One rocking lever must lock any of five implements open in a handle, and let go under the thumb.

Datum: its 3 mm pivot pin, x toward the butt, y out of the spine. The liners are 12.9 mm apart. An open tang offers a notch 2.6 mm wide at x = 44.5 to 47, with flanks leaning 5 degrees. Its lug crest is at y = -1.9 and its floor just below -3.5. A locked knife pulls there with 760 N.

A coil spring at x = -53, 5 mm outside and 3.6 mm inside, pushes outward on the lever at y = 1.3 with 12.6 N, plus 3.3 N/mm. The head offers a lip at y = 2, from x = -64 to -61, and a ledge at y = -3.3 as end stops. Springs below reach y = -3.3 and lift 1.5 mm at x = 41. A 3 mm pin across their tops, at x = -7 and y = -1.8, holds them down.

The spine edge falls from y = 4.6 at x = -25 to 0.9 at x = 46. Guards beside the thumb reach y = 5.3. Thumb force: at most 25 N; the palm must not release it. Damp use; 100,000 a year.

The lever needs a hard tooth and a curved, stepped outline across the full handle width. Investment-cast 420 stainless gives both once hardened; the bore is drilled and reamed before that, and the tooth flanks are ground after it. Most walls are 2.3 to 3 mm, which suits casting. The width of 12.5 mm reaches every tang and leaves 0.4 mm between the liners.

The tooth is 2.5 mm wide and engages 1.6 mm. Its flanks lean 5 degrees, so the knife's pull draws it into the notch.

The thumb pad is 12 mm long, centred over the coil spring, and its top lies 1.2 mm below the guards, out of the palm's reach. Lifting the tooth 1.6 mm takes 1.6 × 53 / 44.5 = 1.9 mm at the pad, where the spring gives 12.6 + 1.9 × 3.3 = 19 N. That leaves 6 N for friction. A small peg under the pad centres the spring. The toe rests under the head's lip and stops on its ledge.

The part in OpenSCAD (millimetres):

```openscad
/*
Lock lever. x and y run as in the brief, but the lever's pivot pin lies at (117, 12.3); z = 0 is the middle of the width.
*/

$fn = 96;

// Where a point lies when it is turned by the angle and laid off from the origin.
function turn(point, angle, origin = [0, 0]) =
    origin + [point.x * cos(angle) - point.y * sin(angle),
              point.x * sin(angle) + point.y * cos(angle)];

PIVOT = [157, 0];
CAST_STOCK = 0.3;
SHIM_T = 0.2;  // the washers are picked from 0.1 to 0.3 to give the end play, and drawn alike
END_PLAY = 0.1;
STRIP_T = 1.8;
HOLDER_T = 2.2;
PLIER_T = 4;
LAYERS = [STRIP_T, HOLDER_T, STRIP_T, PLIER_T, STRIP_T];  // saw, bit holder, opener, pliers, knife
GAP = LAYERS * [for (layer = LAYERS) 1] + (len(LAYERS) + 1) * SHIM_T + END_PLAY;
LOCK_PIN_D = 3;
LOCK_PIN = [117, 12.3];
LOCK_W = GAP - 0.4;
LOCK_BORE = LOCK_PIN_D + 0.05;
PAD_TOP = 16.4;
PAD_UNDER = 13.6;
TOE = 53.5;
TAIL_TOP = 14.3;
TAIL_UNDER = 11.9;
TOOTH_AT = [4.5, 8.8];  // from PIVOT, on which the implements turn
TOOTH_W = 2.5;
TOOTH_H = 1.6;
HOOK = 5;  // the flanks lean, so that load draws the tooth in
TOOTH = turn(TOOTH_AT, 0, PIVOT);
TOOTH_ROOT = TOOTH_H + 0.2;  // the inner flank is ground up to here
// the round below the lock pin
BOSS_START = [119.3, 10.7];
BOSS_END = [114.7, 10.7];
BOSS_R = 2.8;
LOCK_TOP = [
    [TOE, TAIL_TOP], [57, TAIL_TOP], [58, PAD_TOP], [70, PAD_TOP], [72, TAIL_TOP], [86, TAIL_TOP], [92, 16.8], [162.8, 13.1],
    for (p = [[TOOTH_W + CAST_STOCK, 3], [TOOTH_W + CAST_STOCK, 0.2], [-CAST_STOCK, 0], [-CAST_STOCK, 2.1]])
        turn(p, -HOOK, TOOTH),
    [121.5, 12.3], BOSS_START
];
LOCK_UNDER = [
    [112.5, 13.2], [92, 14.3], [86, TAIL_UNDER],
    [69.5, TAIL_UNDER], [68, PAD_UNDER], [60, PAD_UNDER], [58.5, TAIL_UNDER], [TOE, TAIL_UNDER]
];
SPRING_X = 64;
LOCK_SPRING = [0.7, 5];  // wire, outer diameter
CORNER = 0.3;

// A spigot that keeps the end of a coil spring in place; it points down, along -y.
module peg(at, spring) {
    r = spring[1] / 2 - spring[0] - 0.15;
    translate(at + [0, 0.2, 0])
        rotate([90, 0, 0])
            cylinder(r1 = r, r2 = r - 0.2, h = 1.8);
}

module round_corners(r) {
    offset(r = -r) offset(delta = r)  // inner corners
        offset(r = r) offset(delta = -r)  // outer corners
            children();
}

module lock_profile() {
    half = (BOSS_START.x - BOSS_END.x) / 2;
    boss_centre = BOSS_END + [half, sqrt(BOSS_R^2 - half^2)];
    start = -acos(half / BOSS_R);
    sweep = 180 + 2 * start;
    steps = 40;
    boss = [for (i = [1 : steps])
        let (a = start - sweep * i / steps)
            boss_centre + BOSS_R * [cos(a), sin(a)]];
    polygon(concat(LOCK_TOP, boss, LOCK_UNDER));
}

// The hump near the toe is the thumb pad; the tooth at the other end locks an open implement.
module cast_lock_lever() {
    // the boss runs out almost smoothly at its end, so the rounding hardly shows there
    linear_extrude(height = LOCK_W, center = true)
        round_corners(CORNER)
            lock_profile();
    peg([SPRING_X, PAD_UNDER, 0], LOCK_SPRING);
}

// the tooth is ground to width
module inner_flank() {
    translate([-1, -TOOTH_ROOT, -GAP / 2])
        cube([1, 2 * TOOTH_ROOT, GAP]);
}

module outer_flank() {
    translate([TOOTH_W, -5, -GAP / 2])
        cube([1, 10, GAP]);
}

difference() {
    cast_lock_lever();
    translate(LOCK_PIN)
        cylinder(d = LOCK_BORE, h = 2 * GAP, center = true);
    translate(TOOTH)
        rotate(-HOOK) {
            inner_flank();
            outer_flank();
        }
}
```
